A toy helicopter without electronics for balance needs a bar that keeps its own plane as the lower rotor turns at 3,560 rpm, and so corrects the blades. The bar surrounds a round hub, about 2.85 mm thick, and teeters 15 degrees each way, where it must stop, on two 1 mm steel pins fixed in it. Two links hook onto it by sockets for 1.4 mm balls, in the plane of the pivot, 6.3 mm from the mast and 45 degrees from the pivot's line; the other rotor's blades come down to 12.5 mm above the pivot. It will hit furniture, and 300,000 are needed a year.

Steadiness comes from mass far out, so I put a weight at each end, 32 mm from the mast, and keep the rest thin. Each is 7 mm across and 4.7 mm high. At full tilt it rises 10.8 mm, under the 12.5 mm allowed. A 0.155 g weight pulls outward with 0.155e-3 x 373² x 0.032 = 0.7 N, which is nothing for the 1.35 mm rod. Knocks are the real load, so gussets widen the rod toward the middle.

Everything is one PA6 moulding, which is tough and needs no inserted metal weights. A hollow from below keeps the thick weights from sinking.

The centre is a frame 5.4 x 5.5 mm. Its window is 3.54 mm long, so that its ends meet the hub at 15 degrees and stop the bar. The sides leave 0.05 mm at the hub and hold the pins in 0.96 mm bores. Two ball studs take the links.

The part in FreeCAD (millimetres):

```python
"""Lower bar."""

import math

import FreeCAD as App
import Part
from FreeCAD import Vector

draft, bore_draft = 1.0, 0.6  # degrees
gap = 0.05  # between mouldings that lie on each other
tight = 0.04  # interference of a shaft or pin under its knurl
LOWER = -1  # the hand of a rotor: the upper one turns clockwise, seen from above
bar_lead = 45
link_y, link_l, ball_d, ball_neck_d, ball_root_d = 6.3, 8.2, 1.4, 0.85, 1.1
rock_z = -0.5  # height on the hub of the links' lower balls, where the hub is thickest; the bar's pivot lies link_l above
bar_z = rock_z + link_l
bar_r, bar_rod_d, bar_frame, bar_frame_r = 32, 1.35, (5.4, 5.5, 2.2), 0.8
bar_gusset, gusset_t = [(2.4, -2.2), (12, -0.3), (12, 0.3), (2.4, 2.2)], 1.1
rod_flare = (2.1, 1.6)  # diameter and length of the rod's blend into the frame
weight_d, weight_h, weight_side, weight_edge_r, bar_teeter = 7, 4.7, 3.1, 0.3, 15
weight_core = (2.4, 3.1)  # diameter and depth of a hollow from below, against sink
bar_pin_d = 1
hub_d = 3


def lean(length, angle=draft):
    return length * math.tan(math.radians(angle))


ORIGIN = Vector(0, 0, 0)
UP = Vector(0, 0, 1)
LEFT = Vector(0, -1, 0)
AFT = Vector(1, 0, 0)
FAR = 30  # a cut that goes right through


def ball_stud(root):
    """A ball on its neck, along y from root."""
    ball_r, neck_r = ball_d / 2, ball_neck_d / 2
    start = Vector(0, root, 0)
    neck = Vector(neck_r, link_y - math.sqrt(ball_r**2 - neck_r**2), 0)
    tip = Vector(0, link_y + ball_r, 0)
    outline = Part.makePolygon([tip, start, Vector(ball_root_d / 2, root, 0), Vector(neck_r, link_y - ball_r, 0), neck])
    ball = Part.Arc(neck, Vector(ball_r, link_y, 0), tip).toShape()
    return Part.Face(Part.Wire(outline.Edges + [ball])).revolve(ORIGIN, Vector(0, 1, 0), 360)


def hub_r(z):
    return hub_d / 2 - lean(z - rock_z, bore_draft)


def bar_window():
    """Length and width of the window round the hub; its ends stop the bar."""
    tilt = math.radians(bar_teeter)
    radius = hub_r(bar_z - bar_frame[2] / 2)
    return (2 * radius + bar_frame[2] * math.sin(tilt)) / math.cos(tilt), 2 * (radius + gap)


def weight_cores():
    d, depth = weight_core
    return [
        Part.makeCone(d / 2, d / 2 - lean(depth), depth, Vector(x, 0, -weight_h / 2), UP)
        for x in (-bar_r, bar_r)
    ]


def bar_weight():
    """A round weight with domed ends, about z."""
    radius, top, side = weight_d / 2, weight_h / 2, weight_side / 2
    rise = top - side
    dome_r = (radius**2 + rise**2) / (2 * rise)
    middle = top - dome_r + math.sqrt(dome_r**2 - (radius / 2) ** 2)
    outline = Part.Wire([
        Part.makeLine(Vector(0, 0, -top), Vector(0, 0, top)),
        Part.Arc(Vector(0, 0, top), Vector(radius / 2, 0, middle), Vector(radius, 0, side)).toShape(),
        Part.makeLine(Vector(radius, 0, side), Vector(radius, 0, -side)),
        Part.Arc(Vector(radius, 0, -side), Vector(radius / 2, 0, -middle), Vector(0, 0, -top)).toShape(),
    ])
    weight = Part.Face(outline).revolve(ORIGIN, UP, 360)
    rims = [e for e in weight.Edges if len(e.Vertexes) == 1 and abs(e.Vertexes[0].X - radius) < 1e-4]
    return weight.makeFillet(weight_edge_r, rims)


def make_lower_bar():
    length, width, height = bar_frame
    frame = Part.makeBox(length, width, height, Vector(-length / 2, -width / 2, -height / 2))
    part = frame.makeFillet(bar_frame_r, [e for e in frame.Edges if e.BoundBox.ZLength > height / 2])

    rod = Part.makeCylinder(bar_rod_d / 2, 2 * bar_r, Vector(-bar_r, 0, 0), AFT)
    corners = bar_gusset + [(-x, y) for x, y in reversed(bar_gusset)]
    points = [Vector(x, y, -gusset_t / 2) for x, y in corners]
    gusset = Part.Face(Part.makePolygon(points + points[:1])).extrude(Vector(0, 0, gusset_t))
    flares = [
        Part.makeCone(rod_flare[0] / 2, gusset_t / 2, rod_flare[1], Vector(way * length / 2, 0, 0), Vector(way, 0, 0))
        for way in (-1, 1)
    ]
    weight = bar_weight().translated(Vector(bar_r, 0, 0))
    weights = [weight.rotated(ORIGIN, UP, angle) for angle in (0, 180)]
    stud = ball_stud(width / 2)
    studs = [stud.rotated(ORIGIN, UP, LOWER * bar_lead + angle) for angle in (0, 180)]
    for piece in [rod, gusset, *flares, *weights, *studs]:
        part = part.fuse(piece).removeSplitter()

    window_l, window_w = bar_window()
    window = Part.makeBox(window_l, window_w, FAR, Vector(-window_l / 2, -window_w / 2, -FAR / 2))
    pin = Part.makeCylinder((bar_pin_d - tight) / 2, 2 * width, Vector(0, width, 0), LEFT)
    for tool in [window, *weight_cores(), pin]:
        part = part.cut(tool)
    return part.removeSplitter()


result = make_lower_bar()
Part.show(result)
```
